The cover of a sealed gripper closes a three-armed guide space, and this part seals the joint.
- It lies in a recess with three arms at 120°, 27 mm wide, reaching 76 mm from the centre, 0.8 mm deep. Tip corners are R3.5 and the crotches between the arms R3.
- The recess runs over four pieces, the housing and three end caps, with a joint across each arm at 64.5 mm. Each joint has its own U-shaped gasket, squeezed to 0.8 mm, whose two ends come up flush with the recess's floor. This part has to press on them.
- Guide channel inside it: 19 mm wide, ending at 72.5 mm. Jaws move there and must not catch the gasket.
- The flat cover has to seat on metal beside the recess.
- Outside: coolant and chips. Inside: grease and purge air at 0.5 bar.
- Needed: 400 a year, plus spares, since it is changed with the cover.

The joints between housing and caps are where a seal in pieces would leak, so I make one closed loop that bridges all three and presses on the ends of the caps' gaskets. It is cut from 1 mm NBR sheet, which stands coolant and grease, with window and outline in one stroke of a steel-rule die.

In a recess of 0.8 mm the sheet is squeezed by 0.2 mm, a fifth, when the cover seats on metal. The screws can't squeeze it further.

The outline is 26.8 mm wide and stays 0.1 mm inside the recess. The window is 20.6 mm wide, so the rubber starts 0.8 mm back from the channel's sides, and 0.3 mm from its ends, and doesn't hang over the jaws. That leaves a band 3.1 mm wide along the arms and at the tips, enough to lay in by hand without tearing.

The model, in CadQuery:

```python
"""Cover gasket. Runs round the guide space over housing and caps, inside the cover's screws"""

import cadquery as cq

ARM_ANGLES = (0, 120, 240)
CHANNEL_CORNER_R = 3
GASKET_T, GASKET_PLAY, GASKET_INNER_W = 1, 0.1, 20.6
RECESS_R = 3.5
RECESS_W = 27
RECESS_REACH = 76


def star(width, reach, tip_r, crotch_r):
    """Three arms of one width, with round tips and crotches."""
    arm = cq.Workplane("XY").box(reach, width, GASKET_T, centered=(False, True, False))
    body = arm
    for angle in ARM_ANGLES[1:]:
        body = body.union(arm.rotate((0, 0, 0), (0, 0, 1), angle))
    body = body.edges("|Z").filter(lambda e: e.Center().Length > reach).fillet(tip_r)
    return body.edges("|Z").filter(lambda e: e.Center().Length < width).fillet(crotch_r)


reach = RECESS_REACH - GASKET_PLAY
gasket = star(RECESS_W - 2 * GASKET_PLAY, reach, RECESS_R, CHANNEL_CORNER_R).cut(
    star(GASKET_INNER_W, reach - (RECESS_W - GASKET_INNER_W) / 2 + GASKET_PLAY, 0.5, CHANNEL_CORNER_R)
)

result = gasket
```
